The wearer of a prosthetic leg changes the foot by hand, by unscrewing a steel cross pin at the ankle. Please give that pin a handle.

Distances run along the pin, from the leg's axis. The pin is 6 mm across where it comes out, and ends at 37 mm. It is cross-drilled at 34 mm for a slotted spring pin, 2.5 x 14 mm. A rubber ring surrounds the joint; its surface is about 29.5 mm out at the pin, with a 9 mm hole.

Tightening takes 2 N m with bare fingers. Walking must not shake the pin loose. The handle points toward the other leg, so stay within 50 mm of the axis; around the pin a circle of 50 mm is free.

Rain, dirt and sweat. 300 a year.

Bare fingers have to make 2 N m, so I give the knob two wings with a span of 40 mm. Near their tips that takes about 55 N from each finger. They are 6 mm thick, with rounded edges, and end 42 mm from the leg's axis.

PA12 is sintered without a tool, stands up to sweat and is kind to the other leg.

The hub is 14 mm across, as long as the spring pin, and has a 6.3 mm bore for the steel pin. The spring pin passes through a 2.8 mm hole. It loads each side of the hub with about 200 N, or 21 MPa.

The hub's inner face lies at 29 mm, so on tightening it presses about 0.5 mm into the rubber ring. That friction keeps the pin from turning back. The wings start further out and stay clear of the rubber.

CAD program (build123d, mm):

```python
"""Wing knob. z runs outward along the pin, and its zero lies 32 mm from the leg's axis."""

from build123d import *

SPIGOT_D = 28
SPIGOT_TAPER = 7 / 24
KNOB_HUB_R = 7
KNOB_PIN_D = 2.5
LOCK_PIN_Z = -9
KNOB_Y = 32


def taper_r(z):
    return (SPIGOT_D + z * SPIGOT_TAPER) / 2


LOCK_PIN_Y = taper_r(LOCK_PIN_Z)
LOCK_PIN_LONG = KNOB_Y + 5 - LOCK_PIN_Y
KNOB_PIN_Z = LOCK_PIN_LONG - 3


def outline(corners, plane=Plane.XY):
    """A polygon from corners (u, v) or (u, v, radius)."""
    with BuildSketch(plane, mode=Mode.PRIVATE) as sketch:
        with BuildLine():
            Polyline([c[:2] for c in corners], close=True)
        make_face()
        for u, v, radius in (c for c in corners if len(c) == 3):
            fillet(sketch.vertices().sort_by_distance((u, v, 0))[0], radius)
    return sketch.sketch


def both_sides(half):
    """The corners of a symmetric outline from those of its right half."""
    return [*half, *[(-u, *rest) for u, *rest in reversed(half)]]


def profile(*steps):
    """Half section of a turned piece: corners (r, z) or (r, z, chamfer); a bare number between two corners is an arc's radius."""
    with BuildSketch(Plane.XZ, mode=Mode.PRIVATE) as sketch:
        with BuildLine():
            last, radius = steps[0][:2], 0
            for step in (*steps[1:], steps[0]):
                if not isinstance(step, tuple):
                    radius = step
                    continue
                RadiusArc(last, step[:2], radius) if radius else Line(last, step[:2])
                last, radius = step[:2], 0
        make_face()
        for r, z, size in (s for s in steps if isinstance(s, tuple) and len(s) == 3):
            chamfer(sketch.vertices().sort_by_distance((r, z, 0))[0], size)
    return sketch.sketch


def post(d, low, high, at=Pos(), mode=Mode.ADD):
    """A cylinder from low to high along the z of a place."""
    with Locations(at * Pos(0, 0, (low + high) / 2)):
        Cylinder(d / 2, high - low, mode=mode)


def bore(d, low, high, at=Pos()):
    post(d, low, high, at, Mode.SUBTRACT)


def across(side):
    """Turns z toward y (1) or -y (-1), across the pin."""
    return Rot(-90 * side, 0, 0)


seat = KNOB_Y - LOCK_PIN_Y
with BuildPart() as knob:
    extrude(outline(both_sides([(7, 0.5, 6), (20, 3, 2.5), (20, 10, 2.5), (13, 9.5, 3), (8, 6, 4)]), Plane.XZ), 3, both=True)
    fillet([e for f in knob.faces().filter_by(Axis.Y) for e in f.edges()], 1.5)
    # The hub presses into the rubber ring, whose friction keeps the pin from shaking loose
    revolve(profile((0, -3), (KNOB_HUB_R, -3, 0.6), (KNOB_HUB_R, 7, 1.2), (0, 7)), Axis.Z)
    bore(6.3, -3, LOCK_PIN_LONG - seat)
    bore(KNOB_PIN_D + 0.3, -8, 8, Pos(0, 0, KNOB_PIN_Z - seat) * across(1))

result = knob.part
```
